The belly cover of a survey drone is held by one screw at each end, and each screw needs something to bite on.

Use the line where the bulkhead's face meets the level of the cover's inner face, on the aircraft's centreline, as datum. The M3 × 8 screw comes up through the 1.2 mm cover, 20 mm out from the bulkhead. A ledge that carries the cover's edge runs along the bulkhead: it reaches 13 mm out and stands 1.15 mm above the datum. Leave it free. The bulkhead is 3 mm plywood and can be glued to; at one end of the cover it has a window that starts 14.8 mm above the datum.

Air suction on the cover and its own weight in a hard landing come to about 10 N at each screw. The cover comes off often, for the camera. Two per aircraft make 200 a year.

This is a short cantilever: 10 N at 20 mm, or 200 N mm at the bulkhead.

A foot 18 mm wide and 14 high is glued to the plywood. At the window its top 1.5 mm stands free, so the glue there has a section modulus of 18 × 12.5² / 6 = 469 mm³ and sees 0.43 MPa. A 6 mm web runs out from the foot and falls from 14 mm high to 7 as the moment drops.

At its end stands an 8 mm boss with a 4 mm hole for a melted-in brass insert, because the screw is undone often. The hole is 7.5 mm deep, and the screw enters it by about 6.5. The boss stops 0.25 mm above the cover, so the cover rests on its ledge and not on the boss.

Foot and web start 2 mm higher than the boss, which leaves about 1 mm over the ledge.

PA12 powder printing gives foot, web and boss in one piece without a tool.

The model, in CadQuery:

```python
"""Cover bracket. y runs out from the bulkhead's face, z up from the boss's lower end, which lies 0.25 mm above the datum."""

import cadquery as cq

BELLY_REACH = 20

bracket = (
    cq.Workplane("YZ")
    .polyline([(0, 2), (BELLY_REACH, 2), (BELLY_REACH, 9), (3, 16), (0, 16)])
    .close()
    .extrude(3, both=True)
)
bracket = bracket.union(
    cq.Workplane("XY", origin=(0, 0, 2)).box(18, 2.5, 14, centered=(True, False, False))
)

boss = cq.Workplane("XY", origin=(0, BELLY_REACH, 0))
bracket = bracket.union(boss.circle(4).extrude(9))
bracket = bracket.cut(boss.circle(4 / 2).extrude(7.5))

result = bracket
```
